A micro servo's case is a stack of three shells, 23 × 10 mm in plan with 0.9 mm corner radii, and it needs a marking that also keeps dust out of the two seams, 3.8 and 11.1 mm above the base. The seams should be covered on both long sides and the motor end; the other end wall stays clear for the lead, and mounting ears with small root blends begin 13.35 mm above the base. The servo must still drop through a 24 × 11 mm opening, and it is handled with greasy fingers in damp sheds. Yearly need: 200,000.

Polyester film stands grease and damp, where paper would soften. At 0.1 mm thick it adds only 0.2 mm across the case and 0.1 mm along it, so the servo still passes the opening. It is self-adhesive and cut flat on a steel-rule die, about 55.6 mm long.

The height is 12.1 mm, starting 0.3 mm above the base. The top edge then lies at 12.4 mm, which is 1.3 mm past the upper seam and clear of the ears.

One piece runs along a long side, round the motor end and back along the other side. Both ends carry on 60 degrees round the corners at the lead end, so the film hooks round the case and leaves that end wall free.

The model, in build123d:

```python
"""Label."""

import math
from build123d import *

LEAD_END, MOTOR_END = -5.0, 18.0
THICKNESS = 10.0
CORNER_R = 0.9
EDGE_R = 0.35
LENGTH, MIDDLE = MOTOR_END - LEAD_END, (LEAD_END + MOTOR_END) / 2
FILM = 0.1
LABEL_Z, LABEL_H, LABEL_CURL = 0.3, 12.1, 60


def level(z):
    return Plane.XY.offset(z)


def polar(r, degrees):
    return (r * math.cos(math.radians(degrees)), r * math.sin(math.radians(degrees)))


def outline(z, inset=0.0):
    """The case's plan at height z, moved in by inset."""
    with BuildSketch(level(z)) as plan:
        with Locations((MIDDLE, 0)):
            RectangleRounded(LENGTH - 2 * inset, THICKNESS - 2 * inset, max(CORNER_R - inset, EDGE_R))
    return plan.sketch


# Self-adhesive film round the front and the motor end; it goes on round the back
with BuildPart() as label:
    with BuildSketch(level(LABEL_Z)):
        add(outline(0, -FILM))
        add(outline(0), mode=Mode.SUBTRACT)
        x, y = LEAD_END + CORNER_R, THICKNESS / 2 - CORNER_R
        dx, dy = polar(2 * CORNER_R, 90 + LABEL_CURL)
        Polygon((x, y), (x + dx, y + dy), (x + dx, -y - dy), (x, -y), align=None, mode=Mode.SUBTRACT)
    extrude(amount=LABEL_H)

result = label.part
```
